The moving tool plate of a guided air cylinder. Zero is the centre of its tool face; y runs across, z up, in mm.

- Two guide rods come from behind at y ±20.5. Each has a 6.02 spigot, 6.8 long, with a 7.94 shoulder against the plate's back. They are pressed in and their ends staked over; nothing may stand proud of the tool face.
- The piston rod, 5.94 across, butts on the back at the centre, held by an M3 x 10 socket screw with a 5.5 x 3 head. It must be free to find its own line by 0.2.
- Tools use M4 at y ±24, z ±7, and 3 mm dowels at y ±11.5.

Tools weigh up to 1.3 kg; the end blow is about 300 N. The body behind is 58 x 26, and the plate should stay inside that outline. Dusty halls, 3,000 a year.

Staked rods and M4 threads near the edge want a tough, cheap metal, so the plate is milled from S235 flat bar and nickel plated against rust. It is 56 x 22 mm, inside the body's outline, and 7.5 thick, which covers the 6.8 mm spigots.

The guide holes are 6.0 mm for a press fit. On the tool face they open into 90° countersinks 9 mm wide. The staked ends fill these and lie 0.7 below the face, so a tool sits flat.

The screw's counterbore is 6.5 x 3.6, which sinks the head by 0.6 and leaves 3.9 mm of plate under it. Its hole is 3.4 mm, which gives the piston rod its 0.2 mm of freedom. One dowel goes in a round hole. The other goes in a slot 3.6 long and 3 deep, so an error in the tool's dowel pitch does not jam a pin that enters by less than 3 mm. All holes are cut from the tool face; the back gets only countersinks.

CAD program (CadQuery, mm):

```python
"""Plate. The tool face is x = 0; the rods come from +x."""

import cadquery as cq

M4 = (4, 0.7)
EDGE = 0.2
LEAD_IN = 0.3
GUIDE_PITCH = 41
DOWEL_D, DOWEL_PITCH = 3, 23  # H7, for ISO 2338 pins
DOWEL_PILOT_D, DOWEL_PILOT_PAST = 2.8, 0.7
PLATE_T, PLATE_W, PLATE_H = 7.5, 56, 22
PLATE_EDGE = 0.3
PLATE_HOLES_Y, PLATE_HOLES_Z, PLATE_HOLE_MOUTH = 48, 14, 4.8
SLOT_L, SLOT_DEPTH = 3.6, 3
PLATE_DOWEL_DEPTH = 5
BOLT_CLEAR_D, BOLT_CBORE_D, BOLT_CBORE_DEPTH = 3.4, 6.5, 3.6  # for ISO 4762 M3
STAKE_MOUTH_D = 9
GUIDE_SPIGOT_D = 6
GUIDE_YS = (-GUIDE_PITCH / 2, GUIDE_PITCH / 2)
DOWEL_YS = (-DOWEL_PITCH / 2, DOWEL_PITCH / 2)
CORNERS = ((-1, -1), (-1, 1), (1, 1), (1, -1))
PLATE_HOLES = [(i * PLATE_HOLES_Y / 2, j * PLATE_HOLES_Z / 2) for i, j in CORNERS]

face = cq.Workplane(cq.Plane(origin=(0, 0, 0), xDir=(0, 1, 0), normal=(-1, 0, 0)))
back = cq.Workplane("YZ", origin=(PLATE_T, 0, 0))

plate = (
    cq.Workplane("XY")
    .box(PLATE_T, PLATE_W, PLATE_H, centered=(False, True, True))
    .edges("|X")
    .chamfer(PLATE_EDGE)
)

# Guide rods: pressed in from the back, staked into the countersinks
guides = [(y, 0) for y in GUIDE_YS]
plate = (
    plate.copyWorkplane(face)
    .pushPoints(guides)
    .cskHole(GUIDE_SPIGOT_D, STAKE_MOUTH_D, 90, PLATE_T)
    .copyWorkplane(back)
    .pushPoints(guides)
    .cskHole(GUIDE_SPIGOT_D, GUIDE_SPIGOT_D + 2 * LEAD_IN, 90, PLATE_T)
)

# Bolt of the piston rod
plate = (
    plate.copyWorkplane(face)
    .pushPoints([(0, 0)])
    .cskHole(BOLT_CBORE_D, BOLT_CBORE_D + 2 * EDGE, 90, BOLT_CBORE_DEPTH)
    .copyWorkplane(face)
    .pushPoints([(0, 0)])
    .hole(BOLT_CLEAR_D, PLATE_T)
)

# Tool face: four threads, a dowel hole and a dowel slot
for side in (face, back):
    plate = (
        plate.copyWorkplane(side)
        .pushPoints(PLATE_HOLES)
        .cskHole(M4[0], PLATE_HOLE_MOUTH, 90, PLATE_T)
    )
dowels = [(y, 0) for y in DOWEL_YS]
plate = (
    plate.copyWorkplane(face)
    .pushPoints(dowels)
    .hole(DOWEL_D, PLATE_DOWEL_DEPTH)
    .copyWorkplane(face)
    .pushPoints(dowels)
    .hole(DOWEL_PILOT_D, PLATE_DOWEL_DEPTH + DOWEL_PILOT_PAST)
    .copyWorkplane(face)
    .pushPoints([(DOWEL_YS[1], 0)])
    .slot2D(SLOT_L, DOWEL_D)
    .cutBlind(-SLOT_DEPTH)
)

result = plate
```
